A robot arm's forearm starts at the servo holder of its elbow, and this piece carries the rest of the forearm from there. With x along the forearm from the elbow axis, y along that axis and z up, the holder's floor is at z −14 and the servo's side at z −10; four M2 bolts on a 16 mm circle about x 20, y 0 go through the floor. One of the holder's ears rises from the floor at x 30.5 to 38.5, from y 4 outward. The forearm's fork has its flat back at x 53, with four M2 bolts on a 16 mm circle about y 0, z 0. The elbow servo can stall at 1.0 N·m; use is indoors, and two pieces a year are enough.

Two flat faces at a right angle ask for one bend. The room under the servo sets the thickness: 4 mm between floor and case must hold the sheet and an M2 pan head of 1.6 mm. Sheet of 2 mm leaves 0.4 mm; 3 mm would not go in. I use aluminium 5052, laser-cut. One hole can't be cut with the rest: the lowest bolt hole of the upright leg ends 0.9 mm from the start of the bend, where at least 4 mm is usual, and bending would pull it oval. So I leave it out of the laser's outline and have it drilled to 2.2 mm after the bend, from the fork's side, where the lower leg isn't in the drill's way. The model below shows the finished piece, with this hole.

Both legs are 25 mm wide, with a round end about each bolt circle. The holder's ear stands in the way of the lower one, so a notch from x 29.5 to 41 cuts it back to y 3, 1 mm clear of the ear's bend.

That leaves 15.5 mm of width, the weakest place. At stall the bending stress there is 1,000/(15.5 × 2²/6) = 97 MPa, about half of the yield strength. The notch's inner corners are rounded to 1 mm, so that no crack starts in them.

CAD program (CadQuery, mm):

```python
"""Elbow angle."""

import math
import cadquery as cq

SERVO_OFFSET = 10  # output axis to the middle of the case
SHEET, BEND_R = 2, 2
GROUP_BORE, GROUP_CIRCLE = 8, 16
M2_CLEAR = 2.2
FORK_WIDE = 25
AXIS_HIGH = 16
ANGLE_REACH = 53
ANGLE_NOTCH = (29.5, 41, 3)  # from, to and side of the notch that clears the servo holder's ear


def group_holes(turn=0):
    """The four screw holes round a bore."""
    return [(GROUP_CIRCLE / 2 * math.cos(math.radians(turn + 90 * k)), GROUP_CIRCLE / 2 * math.sin(math.radians(turn + 90 * k))) for k in range(4)]


def bend_section(centre):
    """The section of a square bend about its centre."""
    x, z = centre
    outer, inner = BEND_R + SHEET, BEND_R
    c = math.cos(math.radians(45))
    return (
        cq.Workplane("XZ")
        .moveTo(x, z - outer)
        .threePointArc((x + outer * c, z - outer * c), (x + outer, z))
        .lineTo(x + inner, z)
        .threePointArc((x + inner * c, z - inner * c), (x, z - inner))
        .close()
    )


def drilled_tab(plane, length):
    """A round-ended strip from a hole group at the origin to length along x."""
    return (
        cq.Workplane(plane)
        .moveTo(0, FORK_WIDE / 2)
        .lineTo(length, FORK_WIDE / 2)
        .lineTo(length, -FORK_WIDE / 2)
        .lineTo(0, -FORK_WIDE / 2)
        .threePointArc((-FORK_WIDE / 2, 0), (0, FORK_WIDE / 2))
        .close()
        .moveTo(0, 0)
        .circle(GROUP_BORE / 2)
        .pushPoints(group_holes())
        .circle(M2_CLEAR / 2)
        .extrude(SHEET)
    )


ANGLE_UNDER = SHEET - AXIS_HIGH
ANGLE_BEND = (ANGLE_REACH - SHEET - BEND_R, ANGLE_UNDER + SHEET + BEND_R)


def angle_foot():
    """The leg of the elbow angle that lies in the servo holder."""
    plane = cq.Plane(origin=(2 * SERVO_OFFSET, 0, ANGLE_UNDER), xDir=(1, 0, 0), normal=(0, 0, 1))
    notch = (
        cq.Workplane("XY")
        .box(ANGLE_NOTCH[1] - ANGLE_NOTCH[0], FORK_WIDE, SHEET, centered=False)
        .edges("|Z")
        .fillet(1)
        .translate((ANGLE_NOTCH[0], ANGLE_NOTCH[2], ANGLE_UNDER))
    )
    return drilled_tab(plane, ANGLE_BEND[0] - 2 * SERVO_OFFSET).cut(notch)


upright = cq.Plane(origin=(ANGLE_REACH - SHEET, 0, 0), xDir=(0, 0, -1), normal=(1, 0, 0))

angle = (
    angle_foot()
    .union(bend_section(ANGLE_BEND).extrude(FORK_WIDE / 2, both=True))
    .union(drilled_tab(upright, -ANGLE_BEND[1]))  # the hole next to the bend is not laser-cut, but drilled after bending
)

result = angle
```
